- A round cap for the side of a robot's knee. It hides the joint's screws and has to come off without tools to reach them.
- Datum: knee axis and the outer face of the metal cheek behind the cap.
- Cheek: rounded to 43 mm radius. Three 9 mm holes on a 35 mm radius, at 90°, 210° and 330°, widen to 11 mm at 5.5 mm depth. The drive's housing lies 8 mm down.
- Screw heads and a bearing boss stand up to 2 mm proud of the cheek, within 30 mm of the axis.
- Leg covers leave a 101 mm round opening, in which the cap turns with the shin. Behind the knee, and for about 35 mm at the front, there is no cover, and fingers reach the cap's edge.
- Knocks from furniture; painted to match the covers.
- 400 a year.

Coming off by hand means snap catches, and the cheek's stepped holes are ready for them. In sintered PA12 the catches grow in one piece with the cap.

Each of the three catches reaches 7.7 mm down, just short of the drive, and hooks 0.7 mm under the step. The ramp is 33° going in and 45° coming out, so it holds but still releases. A catch is curved like its hole: 2.9 mm deep at the root, over the whole curve, and 8.8 mm long. The corners of its hook, 2.6 mm off the middle, have to give way by √(5.2² − 2.6²) − √(4.5² − 2.6²) = 0.83 mm. As an even beam it would strain by 1.5 × 2.9 × 0.83 / 8.8² = 4.7 %; its taper brings that down to about 4 %. Along its layers this nylon should stand that for occasional service, but across them it can break at about 4 %. So the cap must be sintered standing on its edge, with the layers running along the catches.

The cap is 93 mm across, with 4 mm to the leg covers. Where they leave its edge open, it overhangs the cheek by 3.5 mm, which gives the fingertips a hold. Its plate is 3.5 mm thick and stands 2.5 mm off the cheek, clearing the screw heads by 0.5. A narrow rim at 42 mm radius rests on the metal, so a knock goes into the cheek and not into the catches.

CAD program (CadQuery, mm):

```python
"""Knee disc. Along its own Z from the cheek's outer face; three catches snap 0.7 into the cheek, with ramps of 33 degrees in and 45 out."""

import cadquery as cq

KNEE_R = 43
KNEE_CHEEK = 39
KNEE_DISC_D = 93
KNEE_DISC = (41.5, 45)

inner, outer = (y - KNEE_CHEEK for y in KNEE_DISC)
r = KNEE_DISC_D / 2

catch = (
    cq.Workplane("XZ")
    .polyline([(2.3, inner), (3.1, -7.7), (4.35, -7.7), (5.2, -6.4), (5.2, -6.25), (4.4, -5.45), (4.4, inner)])
    .close()
    .revolve(360, (0, 0, 0), (0, 1, 0))
    .intersect(cq.Workplane("XY").box(4.5, 5.2, 18).translate((3.75, 0, 0)))
)

cap = (
    cq.Workplane("XZ")
    .polyline([
        (0, outer), (r, outer), (r, 0.5), (KNEE_R - 1, 0.5), (KNEE_R - 1, 0),
        (KNEE_R - 2.5, 0), (KNEE_R - 2.5, inner), (0, inner),
    ])
    .close()
    .revolve(360, (0, 0, 0), (0, 1, 0))
    .faces(">Z")
    .edges()
    .fillet(1.8)
)
for a in (90, 210, 330):
    cap = cap.union(catch.translate((35, 0, 0)).rotate((0, 0, 0), (0, 0, 1), a))

result = cap
```
